Dust that slips round the fine filter of a robot vacuum ends up in its fan. Close that path, for 200,000 robots a year.

The filter cartridge has a flat flange, 96 x 51 mm outside and 4 mm wide all round. It lies above a nylon mesh, which is glued to a 4 mm ledge in a plastic tray. Between mesh and flange there is a gap of 2 mm. The tray's walls stand 0.2 mm outside the flange.

Ribs in the bin's cover set the cartridge's height. Suction of 1,000 Pa lifts it against them with about 5 N, away from the mesh. The owner takes the cartridge out every week to knock it clean, and whatever you design must stay behind in the tray.

Suction pulls the filter off its seat, so the seal has to follow it. Soft foam, 3 mm thick when free, is pressed to 2 mm in the gap. The stored millimetre takes up moulding tolerances and the small lift of the cartridge.

In plan it is a frame of 96 x 51 mm with an opening of 88 x 43 mm. That is the full 4 mm of flange and ledge, and none of it narrows the air's way. The outer corners have a radius of 2 mm.

The foam is self-adhesive on one face and sticks to the mesh's border. It therefore stays in the tray when the cartridge comes out. A moulded rubber frame would last longer but needs a tool and more force to close the cover; this one is cut from sheet.

The model, in CadQuery:

```python
"""Filter seal."""

import cadquery as cq

FOAM_T = 3
FILTER_X = 48
FILTER_FRONT = -9.5
FILTER_REAR = 41.5
LEDGE = 4


def filter_plan(grow=0):
    return (
        cq.Workplane("XY", origin=(0, (FILTER_FRONT + FILTER_REAR) / 2, 0))
        .rect(2 * (FILTER_X + grow), FILTER_REAR - FILTER_FRONT + 2 * grow)
        .extrude(FOAM_T)
        .edges("|Z")
        .fillet(max(2 + grow, 0.5))
    )


seal = filter_plan().cut(filter_plan(-LEDGE))

result = seal
```
